- Joins the left and right links of a hanging garden seat, so that they swing as one and resist sway.
- Datum: the chair's middle plane. Each end enters a round socket, 20.5 mm across and 25 mm deep, whose flat floor is 207.5 mm from the datum.
- The only access for fixing is a 6.6 mm hole on the axis through each floor, which is 5 mm thick.
- Worst load: at the end of travel, rubber stops press on the links inboard of their mid-planes. This can bend the part with about 51 Nm over its whole length.
- Nothing may rattle, and nothing is to be drilled at assembly.
- Rain and sun; in view under the seat.
- 40,000 a year (two a chair).

Since a screw can come only along the axis, I put its thread into the section itself. The part is a 6063 extrusion, 20 mm across with a 1.5 mm wall. In its middle is a 10 mm core with a 5 mm bore, held by three spokes of 1.4 mm. Sawn square to 415 mm and tapped M6 for 18 mm at both ends, it needs no inserts or welds.

The screws draw the square ends against the socket floors, so the 0.5 mm of play round the tube cannot rattle. With a 20 mm screw, 15 mm of thread engages.

The outer wall and the core give a section modulus of about 420 mm³. Bending with 51 Nm makes 121 MPa, against a yield of about 170 for aged 6063. The outside is powder coated and the threads are masked.

CAD program (CadQuery, mm):

```python
"""Tie tube."""

import cadquery as cq

TUBE_W = 40
CAVITY_R = 0.5
SCREW_D = 6
ARCH_X = 193
LINK_T = 14
BOSS_H = 50
FLANGE_T = 1
SOCKET_DEPTH = 25
TIE_D, TIE_WALL = 20, 1.5  # each pair of links is tied against sway
PORT_D, PORT_BOSS, SPOKE_T, PORT_THREAD = 5, 10, 1.4, 18  # a screw port runs along the tie, tapped M6 at each end
COLLAR_L = 18
END_PLAY = 0.5  # beside each link, between the flange of its pivot bush and the pivot's collar
BOSS_TOP = LINK_T / 2 + BOSS_H
LINK_GAP = COLLAR_L + END_PLAY + FLANGE_T
LINK_X = ARCH_X + TUBE_W / 2 + LINK_GAP + LINK_T / 2
TIE_L = 2 * (LINK_X - BOSS_TOP + SOCKET_DEPTH)

void_section = (
    cq.Sketch()
    .circle(TIE_D / 2 - TIE_WALL)
    .circle(PORT_BOSS / 2, mode="s")
    .parray(TIE_D / 4, 0, 360, 3)
    .rect(TIE_D / 2, SPOKE_T, mode="s")
    .reset()
)
voids = (
    cq.Workplane("XY", origin=(0, 0, -TIE_L / 2))
    .placeSketch(void_section)
    .extrude(TIE_L)
    .edges("|Z")
    .fillet(CAVITY_R)
)

tube = (
    cq.Workplane("XY", origin=(0, 0, -TIE_L / 2))
    .circle(TIE_D / 2)
    .circle(PORT_D / 2)
    .extrude(TIE_L)
    .cut(voids)
)
for end in (">Z", "<Z"):
    tube = (
        tube.faces(end)
        .workplane(origin=(0, 0, 0))
        .hole(SCREW_D, PORT_THREAD)
    )

result = tube
```
